A small camera needs a 1/4-20 UNC thread in its aluminium bottom cover, for tripod screws that users fit and remove many times; 100,000 are needed a year. Measured up from the foot's underside, the cover offers an 8.0 bore through a boss 10.2 across that ends at 4.0, a circuit board with an 8.4 opening on the axis lies at 6.0, and a stainless disc, 7.8 across and 0.8 thick, will be welded on top of the thread to stop long screws. A 10 N push at 55 high, levering over the foot's edge 15 from the axis, pulls the thread downward with about 37 N, and tightening must not turn it.

Aluminium threads wear under repeated use, so the thread gets its own piece. Stainless 304 resists wear and can be welded to the disc. The piece is round, so it is turned from bar, knurled and tapped.

The body is 8.06 across, for a press fit in the 8.0 bore, and the knurl keeps it from turning. It goes in from inside the cover. An 8.8 flange rests on the boss at 4.0, so a tripod screw draws it home instead of pulling it out. Even if the bore's edge is broken by 0.15, the flange bears on 6.7 mm²: 37 N gives 5.5 MPa. Tightening pulls much harder: 1 N m by hand gives about 1 / (0.2 × 0.00635) = 790 N. With the push that makes about 123 MPa, still below the 160 MPa or so at which the cover's die-cast A380 yields.

The flange is 1.5 thick and ends at 5.5, which leaves 0.5 under the board. The lower end stops at 0.3, so it never stands on the desk. The thread is 5.2 long, about four turns. A 0.3 chamfer leads the body into its bore.

The model, in CadQuery:

```python
"""Tripod insert. Knurled, and pressed in from inside, so that the tripod screw draws its flange home.

The origin is on the axis at the insert's lower end, 0.3 above the foot's underside. The knurl is not drawn: the body has the size over it.
"""

import cadquery as cq

LEAD = 0.3  # lead-in chamfer
PRESS = 0.03  # interference of the pressed seat on each side, so twice this across
TRIPOD = 6.35
INSERT_D, INSERT_FLANGE, INSERT_Z = 8, 8.8, (0.3, 4.0, 5.5)  # mouth, flange, top

INSERT_BODY, INSERT_NECK, INSERT_LONG = INSERT_D / 2 + PRESS, INSERT_Z[1] - INSERT_Z[0], INSERT_Z[2] - INSERT_Z[0]
INSERT_OUTLINE = [(INSERT_BODY - LEAD, 0), (INSERT_BODY, LEAD), (INSERT_BODY, INSERT_NECK), (INSERT_FLANGE / 2, INSERT_NECK), (INSERT_FLANGE / 2, INSERT_LONG)]

result = (
    cq.Workplane("XZ")
    .polyline([(TRIPOD / 2, 0), *INSERT_OUTLINE, (TRIPOD / 2, INSERT_LONG)])
    .close()
    .revolve(360, (0, 0), (0, 1))
)
```
